- Supports the driven end of a tilting cradle. Datum: tilt axis; x level, y up; z = 0 on the gearbox plate's seat, with the cradle toward −z.
- Base: y = −126. M6 screws from below at x ±38, z −12 and −48; 5 mm dowels at x ±38, z −30.
- Bearing 25 x 52 x 15 at z −40.5 to −25.5; it must float endwise.
- Clamping collar, 42 mm across, z −16 to −1. Its M6 screw is tightened from the +x side at y 16, z −8.5.
- Gearbox plate: 100 mm square, 52 mm spigot, M6 on an 82 mm square, 5 mm dowel at (0, −41).
- Cradle face at z −62, with a 58 mm flange and screw heads up to z −49.
- A 12 mm buffered pin on the cradle, radius 40, reaches z −50. It must stop at −171° and −9°.
- The drive stalls at 54 N m. 20 a year.

One block of 6061 can hold bearing, gearbox and tilt stop in line, so I mill it from solid: 100 wide like the gearbox plate, 178 high, and 60 thick, which leaves 2 mm to the cradle.

A 52 mm bore, 41 mm deep from the gearbox side, seats the bearing and leaves it 0.5 mm to the shoulder, so it can float. The same bore centres the gearbox plate and gives the collar room. From the cradle side, a recess 62 wide and 14 deep clears the flange and its screw heads. A 5 mm web with a 45 mm throat remains between them.

The tilt stop is an arc groove, 14 wide and 11.5 deep. At a stall its end takes 54 / 0.040 = 1,350 N through the buffer. The foot's screws do not feel that torque, because gearbox and stop sit in the same block.

An 11 mm hole from the side lets a key reach the collar's screw.

The part in CadQuery (millimetres):

```python
"""Upright. On the driven side."""

import math
import cadquery as cq


def grid(xs, ys):
    return [(x, y) for y in ys for x in xs]


def both(size):
    return (-size, size)


def square(side):
    return grid(both(side / 2), both(side / 2))


PITCH = {3: 0.5, 4: 0.7, 5: 0.8, 6: 1, 8: 1.25}
RUN_OUT = 3  # pitches drilled past a blind thread
LEAD_IN = 0.5  # chamfer of bores, spigots and shaft ends
DOWEL_D = 5
DOWEL_HOLE = 7
DOWEL_TIGHT = 4.97
REAM_STOCK = 0.2
DOWEL_SLOT = (8, DOWEL_D + 0.03, DOWEL_HOLE)
PIVOT_BEARING = (25, 52, 15)
RANGE = {"X": (-232.5, 126.5), "Y": (-242.5, 82.5), "Z": (-233, 92), "A": (-36, 126)}  # from stop to stop; A works from -30 to 120
A_HEIGHT = 126  # A, the tilt axis, over the foot's underside
CRADLE_GAP, UPRIGHT_T, UPRIGHT_W, UPRIGHT_TOP, UPRIGHT_R = 2, 60, 100, 52, 1
FOOT_THREAD = 13  # M6 in the foot
UPRIGHT_HOLES, UPRIGHT_DOWELS = grid(both(38), both(18)), grid(both(38), [0])
UPRIGHT_RECESS_D, UPRIGHT_RECESS, UPRIGHT_THROAT = 62, 14, 45
END_SPIGOT = 11
PLATE_DOWEL = [(0, -41)]
END_PLATE_HOLES = square(82)
END_THREAD = 14
PIVOT_SEAT = 2 * PIVOT_BEARING[2] + END_SPIGOT
SHAFT_COLLAR_L = 15
SHAFT_COLLAR_AT = 46
SHAFT_COLLAR_SCREW_X = -16
COLLAR_ACCESS = [(-SHAFT_COLLAR_SCREW_X, SHAFT_COLLAR_AT + SHAFT_COLLAR_L / 2 - CRADLE_GAP - UPRIGHT_T)]  # y and z, in the upright's +x side
ACCESS_D = 11
TILT_R = 40
TILT_STOP_TURN = -135
TILT_BUFFER_D = 12
TILT_GROOVE_W = 14
TILT_GROOVE = 11.5
TILT_GROOVE_ENDS = [TILT_STOP_TURN + end - math.copysign(math.degrees((TILT_GROOVE_W - TILT_BUFFER_D) / 2 / TILT_R), end) for end in RANGE["A"]]


def drill(body, face, points, d, depth):
    return body.cut(face.pushPoints(points).circle(d / 2).extrude(-depth))


def tap(body, face, points, size, depth):
    """Blind threads with their tap drill."""
    body = drill(body, face, points, size, depth)
    return drill(body, face, points, size - PITCH[size], depth + RUN_OUT * PITCH[size])


def dowel_holes(body, face, points, d=DOWEL_D, depth=DOWEL_HOLE):
    """Reamed, over a deeper drilled hole."""
    body = drill(body, face, points, d, depth)
    return drill(body, face, points, round(d) - REAM_STOCK, depth + 1)


def dowel_seats(body, face, pair):
    """A reamed hole for the first dowel, and a slot in line with it for the second."""
    length, width, depth = DOWEL_SLOT
    body = dowel_holes(body, face, pair[:1])
    return body.cut(face.pushPoints(pair[1:]).slot2D(length, width).extrude(-depth))


def polar(r, turn):
    return (r * math.cos(math.radians(turn)), r * math.sin(math.radians(turn)))


def upright_block():
    top = cq.Workplane("XY")
    sole = cq.Workplane("XZ", origin=(0, -A_HEIGHT, -UPRIGHT_T / 2))
    widest = cq.selectors.RadiusNthSelector(-1)
    upright = (
        cq.Workplane("XY")
        .box(UPRIGHT_W, A_HEIGHT + UPRIGHT_TOP, UPRIGHT_T, centered=(True, False, False))
        .translate((0, -A_HEIGHT, -UPRIGHT_T))
        .edges("|Z")
        .fillet(UPRIGHT_R)
        .faces(">Z")
        .workplane(origin=(0, 0, 0))
        .cboreHole(UPRIGHT_THROAT, PIVOT_BEARING[1], PIVOT_SEAT)  # H7
        .faces("<Z")
        .workplane(origin=(0, 0, 0))
        .circle(UPRIGHT_RECESS_D / 2)
        .cutBlind(-UPRIGHT_RECESS)
    )
    upright = upright.faces(">Z").edges(widest).chamfer(LEAD_IN)
    upright = upright.faces("<Z").edges(widest).chamfer(LEAD_IN)
    upright = tap(upright, top, END_PLATE_HOLES, 6, END_THREAD)
    upright = tap(upright, sole, UPRIGHT_HOLES, 6, FOOT_THREAD)
    return dowel_seats(upright, sole, UPRIGHT_DOWELS)


first, second = TILT_GROOVE_ENDS
middle = (first + second) / 2
inner, outer = TILT_R - TILT_GROOVE_W / 2, TILT_R + TILT_GROOVE_W / 2
groove = (  # its ends stop the tilt
    cq.Workplane("XY", origin=(0, 0, -UPRIGHT_T))
    .moveTo(*polar(outer, first))
    .threePointArc(polar(outer, middle), polar(outer, second))
    .tangentArcPoint(polar(inner, second), relative=False)
    .threePointArc(polar(inner, middle), polar(inner, first))
    .tangentArcPoint(polar(outer, first), relative=False)
    .close()
    .extrude(TILT_GROOVE)
)

upright = upright_block().cut(groove)
upright = drill(upright, cq.Workplane("YZ", origin=(UPRIGHT_W / 2, 0, 0)), COLLAR_ACCESS, ACCESS_D, UPRIGHT_W / 2)
upright = dowel_holes(upright, cq.Workplane("XY"), PLATE_DOWEL, DOWEL_TIGHT)

result = upright
```
